In a welding turntable, a tube joins the reducer to the plate that it hangs from, and holds the pinion shaft's upper bearing. Heights are from the reducer's upper face.

- A flange, 18 mm thick, lies on that face. The hanging plate spans 82 to 100 mm. Both have 127.3 mm holes for the tube; the flange's lowest 5 mm is opened to 180 mm for the reducer's spigot.
- Bearing 6211 (55 x 100 x 21) sits at 93.5 to 114.5 mm. The reducer fixes the shaft's height, so this bearing must not.
- A 65 x 100 x 10 shaft seal, its top at 128 mm, keeps dust out. The pinion turns from 131 mm up.
- The shaft is 54 mm thick below the bearing.
- The tube rises into a 137 mm hole in the deck, and shifts 4 mm each way in it.
- When the clutch slips, the bearing takes 15 x 234.5 / 185 = 19 kN sideways, and the tube 720 N m of torsion.
- 60 a year.

Bearing and seal share an outside of 100 mm, so one bore takes both. The tube is turned from S235 hollow bar and welded to flange and plate. Only then is the H7 seat finished, since welding would pull it out of round.

The seat is 35 mm deep. A circlip groove, 103.5 mm across, leaves 22 mm for the 21 mm bearing. It floats 0.5 mm each way and can't fight the reducer over the shaft's height. Below it the bore narrows to 88.9 mm, a ledge of 5.5 mm.

The outside is 127 mm, so at full shift 1 mm stays free in the deck's hole. The wall is 13.5 mm round the bearing and 19 mm below. At 720 N m the torsion there is 2.4 MPa, so stiffness and weld room are ample.

The tube is 116 mm long. It starts 12 mm above the reducer's face, which leaves a corner inside the flange for a second fillet weld.

The model, in OpenSCAD:

```openscad
// Bearing tube. The 6211 floats in its seat, under a circlip and a lip seal; the reducer locates the shaft.
// z = 0 is the tube's lower end, 12 above the reducer's upper face; names that end in _Z are heights above the floor.

$fn = 192;

LEAD_IN = 1;
PINION_Z = 590;
BEARING_D = 100;
BEARING_W = 21;
SEAL_W = 10;
SEAL_LEAD = 3.5;
SEAL_CLEAR = 3;
SEAL_Z = PINION_Z - SEAL_CLEAR - SEAL_W;
BEARING_Z = SEAL_Z - SEAL_LEAD - BEARING_W;
REDUCER_Z = 378;
REDUCER_FACE = 81;
FLANGE_Z = REDUCER_Z + REDUCER_FACE;
FLANGE_RECESS = 5;
TUBE_D = 127;
TUBE_BORE = 88.9;
TUBE_Z = FLANGE_Z + FLANGE_RECESS + 7;  // set back for the inner fillet weld
TUBE_L = SEAL_Z + SEAL_W - TUBE_Z;

// DIN 472 size 100
BEARING_FLOAT = 0.5;
CIRCLIP_D = 103.5;
CIRCLIP_T = 3;

TUBE_FLOOR = BEARING_Z - BEARING_FLOAT - TUBE_Z;
CIRCLIP_GROOVE = SEAL_Z - CIRCLIP_T - TUBE_Z;
CIRCLIP_GROOVE_W = 3.15;

seat = BEARING_D / 2;
out = TUBE_D / 2;

difference() {
    rotate_extrude()
        polygon([
            [TUBE_BORE / 2, 0],
            [out - LEAD_IN, 0],
            [out, LEAD_IN],
            [out, TUBE_L - LEAD_IN],
            [out - LEAD_IN, TUBE_L],
            [seat + LEAD_IN, TUBE_L],
            [seat, TUBE_L - LEAD_IN],
            [seat, TUBE_FLOOR],
            [TUBE_BORE / 2, TUBE_FLOOR]
        ]);

    translate([0, 0, CIRCLIP_GROOVE])
        cylinder(d = CIRCLIP_D, h = CIRCLIP_GROOVE_W);
}
```
